800 a year of a connecting rod for a robot's knee. It joins two levers of equal length, so that the shank follows a crank at the hip, and is pushed and pulled with up to 6.3 kN in jumps and falls.

The pins are Ø12, hardened, parallel and 200 mm apart. On each runs a full-complement needle cup, 12 x 16 x 10 mm, which is to be pressed into your part. Each lever is a fork with 11 mm between its cheeks, and rocks through 110° against the rod. The forks leave room for 11.5 mm round each pin's centre; from 15 mm beyond the centre, the rod may reach only 5.5 mm to either side of its middle line. It moves inside a dry thigh that is open at the knee, and every gram there swings with the leg.

A straight bar with an eye at each end does it, milled from flat bar in 7075-T6, which is strong enough at a third of steel's weight.

The shank is 10 x 10 mm: 6,300 / 100 = 63 MPa. Pushing is the harder case. As a strut with pinned ends it buckles at π² x 71,000 x 833 / 200² = 14.6 kN, 2.3 times the load.

The eyes are Ø22. Beside the cup's bore of 15.97 mm, 3 mm of wall remain on each side, so the section of 60 mm² sees about 105 MPa. Radii of 12 mm lead from shank to eye and stay inside the forks' room.

At 10 mm the rod is as thick as the cups are long and has 0.5 mm of play at each cheek. Both eyes are reamed in one set-up, which keeps them parallel and at their distance, and have a 0.3 mm lead-in for pressing.

CAD program (CadQuery, mm):

```python
"""Rod."""

import cadquery as cq

LINK = 200
PRESS = 0.03
SMALL_LEAD = 0.3
EYE_R = 11
ROD_W = 10
ROD_NEEDLES = (12, 16, 10)

eyes = [(0, 0), (LINK, 0)]
bore = ROD_NEEDLES[1] - PRESS

shank = (
    cq.Workplane("XY")
    .center(LINK / 2, 0)
    .rect(LINK, ROD_W)
    .extrude(ROD_NEEDLES[2])
)
rod = (
    cq.Workplane("XY")
    .pushPoints(eyes)
    .circle(EYE_R)
    .extrude(ROD_NEEDLES[2])
    .union(shank)
    .edges("|Z")
    .filter(lambda e: abs(abs(e.Center().y) - ROD_W / 2) < 0.01)
    .fillet(12)
)
rod = (
    rod.faces(">Z")
    .workplane(origin=(0, 0, 0))
    .pushPoints(eyes)
    .cskHole(bore, bore + 2 * SMALL_LEAD, 90)
)

result = rod
```
